At the elbow of a light robot arm, a 10 mm shoulder screw with an M8 nut clamps a nylon forearm to the inner rings of two ball bearings. The nut is tightened to 6 N m. Nylon creeps under that, so we need a part in the forearm that takes the clamping instead.

Measure from the forearm's upper face. The forearm is 10 mm thick, printed to within 0.2 mm, with a reamed bore of 13.95 mm. The lower bearing's inner ring begins 1 mm above that face and is about 13.8 mm across; its outer ring, which turns against it, has its face from 19 mm outwards. A washer of 16 mm and the nut close the joint from below. The part goes in from above, and must stay in the forearm when the elbow is taken apart. Wet soil reaches it. Two a year.

Six newton metres on M8 clamp with about 6/(0.2 × 0.008) = 3,750 N. I turn the bush from 303 stainless, which bears that and the wet soil.

The body is 14 mm outside and 10 mm inside, so it presses into the forearm with 0.05 mm interference and stays there. Its lower end is tapered to 13.2 mm to start in the bore. That end is also the smallest section, 58 mm², and sees 64 MPa.

The length below the flange is 10.3 mm. The bush stands 0.3 mm out under the forearm, more than the print's error, so washer and nut always meet steel first.

On top, a flange 16 mm across and 1 mm thick fills the gap to the bearing. It covers the inner ring fully and ends 1.5 mm short of the outer ring's face, so it doesn't rub there however tight the nut is.

The model, in build123d:

```python
"""Elbow bush."""

from build123d import *

B6900 = (10, 22, 6)
SHIM_T = 1
OUTER_T = 10
ELBOW_BUSH = (14, 16)
BUSH_PROUD = 0.3  # under the link, by more than a print scatters
LINK_BUSH_L = OUTER_T + BUSH_PROUD


def spun(points, mode=Mode.ADD):
    """Revolves an outline of (radius, z) about z."""
    with BuildSketch(Plane.XZ) as outline:
        Polygon(*points, align=None)
    revolve(outline.sketch, Axis.Z, mode=mode)


ELBOW_BUSH_SHAPE = B6900[0], [(ELBOW_BUSH[0] - 0.8, -LINK_BUSH_L), (ELBOW_BUSH[0], 0.4 - LINK_BUSH_L), (ELBOW_BUSH[0], 0), (ELBOW_BUSH[1], 0), (ELBOW_BUSH[1], SHIM_T)]


def link_bush(bore, outside):
    with BuildPart() as bush:
        top = outside[-1][1]
        spun([(bore / 2, -LINK_BUSH_L), *((d / 2, z) for d, z in outside), (bore / 2 + 0.2, top), (bore / 2, top - 0.2)])
    return bush.part


result = link_bush(*ELBOW_BUSH_SHAPE)
```
